- Fixed body of a lathe live centre; it carries the bearings and passes their load into the quill. 3,000 a year.
- Positions run from its front face toward the rear.
- Quill: Morse 3, 23.825 mm at 53 mm, taper 0.0502 mm per mm. A plug with an M14 × 1 thread, 8 mm long, and a 4.5 mm head must end at 134 mm.
- Roller bearing outer ring: 42 mm, at 6 to 15 mm, free to slide.
- Thrust bearing: 40 mm outside, rear face at 39 mm, 0.5 mm free all round.
- Needle cup: 18 mm, at 60 to 72 mm, pressed in from the front.
- Cap: M43 × 0.75, thread to 4.5 mm, spigot to 6 mm.
- Turning spindle: 20 mm to 39 mm, then down to 17.4 mm at 44 mm. Its nut, 35 mm across, turns between the roller and thrust bearings, at 18 to 25 mm.
- An M6 × 4 set screw closes a grease port near 31 mm.
- Loads: 4.5 kN across at 15 mm, 2.5 kN opposite at 66 mm, 6.2 kN rearward at 39 mm, 1.2 kN forward on the cap thread.
- Outside 60 mm at most; coolant and chips.

The shank decides the material. Five millimetres inside the quill, 4.5 kN × 43 mm = 194 N·m bends a tube of 23.6 by 18.2 mm at 233 MPa, so I use tempered 42CrMo4, turned from bar. The taper is hardened and ground.

The needle seat, 17.98 mm, grips the cup and still leaves 2.4 mm of wall at its thin end. The bore ahead is 18.2 mm, so the cup drops freely to its seat, and a funnel from 21 mm leads it in.

The cap thread's 42.25 mm core lets the 42 mm outer ring through. The thrust chamber is 41 mm. Round it a 53.5 mm band gives 6.25 mm of wall, enough for the 5.8 mm of port thread, which stops short of the chamber so that the screw tightens in its run-out.

A 60° seat, 16.5 mm wide, lies outside the plug thread for turning and grinding the taper. A 3.5 mm radius eases the shank's root.

The part in build123d (millimetres):

```python
"""Housing."""

from math import radians, tan
from build123d import *

EDGE = 0.3
LEAD_IN = 0.7
CORNER_R = 0.5
PITCH = 1  # plug and port threads
RELIEF_OVER = 0.4
POINT_ANGLE = 60  # for DIN 332 centre holes
BEARING_D = 42
BEARING_W = 12
THRUST_OD = 40
THRUST_H = 14
NEEDLE_D = 18
NEEDLE_W = 12
SCREW_D = 6
SCREW_L = 4
SCREW_SUNK = 0.3
BEARING_Z = 6
NUT_W = 7
NUT_Z = BEARING_Z + BEARING_W
THRUST_Z = NUT_Z + NUT_W
FLOOR_Z = THRUST_Z + THRUST_H
NEEDLE_Z = 60  # just inside the quill, so that the spindle's tail is short and stiff
MOUTH_D = 45.8
BAND_D, BAND_FROM, BAND_TO = 53.5, 28.2, 39.8
BACK_D, BACK_Z, BACK_R = 51, 46, 4.5
BACK_FROM = BAND_TO + 1
ROOT_R = 3.5
MORSE_D, MORSE_TAPER, MORSE_L = 23.825, 0.0502, 81  # DIN 228 MT3, with neither tang nor drawbar thread
GAUGE_Z = 53
PLUG_HEAD_L = 4.5
SHANK_END = GAUGE_Z + MORSE_L - PLUG_HEAD_L
CAP_THREAD, CAP_PITCH = 43, 0.75  # M43x0.75, whose core passes the outer ring
CAP_CORE, CAP_RELIEF_W = CAP_THREAD - CAP_PITCH, 2 * CAP_PITCH
CHAMBER_D = THRUST_OD + 1  # the housing washer centres itself on the balls
FUNNEL_D, FUNNEL_TO = 21, 44  # leads the needle cup into the shank
SHANK_BORE, SHANK_BORE_TO = NEEDLE_D + 0.2, NEEDLE_Z - 1
NEEDLE_SEAT_D, NEEDLE_SEAT_TO = NEEDLE_D - 0.02, NEEDLE_Z + NEEDLE_W + 0.5  # N6; its end stops the cup
PLUG_THREAD = 14
PLUG_TAP_L = 10
PLUG_CORE = PLUG_THREAD - PITCH
SHANK_CENTRE_D = 16.5  # 60 degree seat outside the thread, for turning and grinding the taper
PORT_Z, PORT_SINK_D = 31, 6.4
PORT_THREAD_L = SCREW_SUNK + SCREW_L + 1.5 * PITCH  # the screw tightens in the tap's run-out, short of the chamber
ON_BASE = (Align.CENTER, Align.CENTER, Align.MIN)


def morse_d(z):
    return MORSE_D - (z - GAUGE_Z) * MORSE_TAPER


def cone_l(large, small=0, angle=POINT_ANGLE):
    return (large - small) / 2 / tan(radians(angle / 2))


def profile(*corners):
    """Half section through (diameter, z) corners; a third number is the radius of the arc that leads there."""
    with BuildSketch(Plane.XZ) as sketch:
        with BuildLine():
            for start, (d, z, *arc) in zip(corners, corners[1:] + corners[:1]):
                ends = (start[0] / 2, start[1]), (d / 2, z)
                RadiusArc(*ends, *arc) if arc else Line(*ends)
        make_face()
    return sketch.sketch


def rims(builder, *corners):
    """The circular edges at (diameter, z) corners."""
    return [edge for edge in builder.edges().filter_by(GeomType.CIRCLE) for d, z in corners
            if abs(edge.radius - d / 2) + abs(edge.arc_center.Z - z) < 1e-3]


root, end = (morse_d(BACK_Z), BACK_Z), (morse_d(SHANK_END), SHANK_END)
with BuildPart() as housing:
    # cone, band, back and Morse shank
    revolve(profile((0, 0), (MOUTH_D, 0), (BAND_D, BAND_FROM), (BAND_D, BAND_TO), (BACK_D, BACK_FROM),
                    (BACK_D, BACK_Z), root, end, (0, SHANK_END)), Axis.Z)
    fillet(rims(housing, (BACK_D, BACK_Z)), BACK_R)
    fillet(rims(housing, root), ROOT_R)
    chamfer(rims(housing, end), LEAD_IN)
    # cap thread, bearing seat (H6: the outer ring slides), thrust chamber, needle seat and plug thread
    revolve(profile((0, 0), (CAP_THREAD, 0), (CAP_THREAD, BEARING_Z), (CAP_CORE, BEARING_Z),
                    (BEARING_D, BEARING_Z + cone_l(CAP_CORE, BEARING_D, 30)), (BEARING_D, NUT_Z), (CHAMBER_D, NUT_Z),
                    (CHAMBER_D, FLOOR_Z), (FUNNEL_D, FLOOR_Z), (SHANK_BORE, FUNNEL_TO), (SHANK_BORE, SHANK_BORE_TO),
                    (NEEDLE_SEAT_D, SHANK_BORE_TO + cone_l(SHANK_BORE, NEEDLE_SEAT_D, 30)), (NEEDLE_SEAT_D, NEEDLE_SEAT_TO),
                    (PLUG_CORE, NEEDLE_SEAT_TO + cone_l(NEEDLE_SEAT_D, PLUG_CORE, 140)), (PLUG_CORE, SHANK_END - PLUG_TAP_L),
                    (PLUG_THREAD, SHANK_END - PLUG_TAP_L), (PLUG_THREAD, SHANK_END - cone_l(SHANK_CENTRE_D, PLUG_THREAD)),
                    (SHANK_CENTRE_D, SHANK_END), (0, SHANK_END)), Axis.Z, mode=Mode.SUBTRACT)
    for d, z in ((CAP_THREAD, BEARING_Z), (BEARING_D, NUT_Z)):
        with Locations((0, 0, z - CAP_RELIEF_W)):
            Cylinder((d + RELIEF_OVER) / 2, CAP_RELIEF_W, align=ON_BASE, mode=Mode.SUBTRACT)
    fillet(rims(housing, (CHAMBER_D, FLOOR_Z)), CORNER_R)
    chamfer(rims(housing, (MOUTH_D, 0)), EDGE)
    with Locations(Plane((-BAND_D / 2, 0, PORT_Z), z_dir=(-1, 0, 0))):  # grease port
        CounterSinkHole(SCREW_D / 2, PORT_SINK_D / 2, PORT_THREAD_L, 90)
        Hole((SCREW_D - PITCH) / 2, BAND_D / 2)

result = housing.part
```
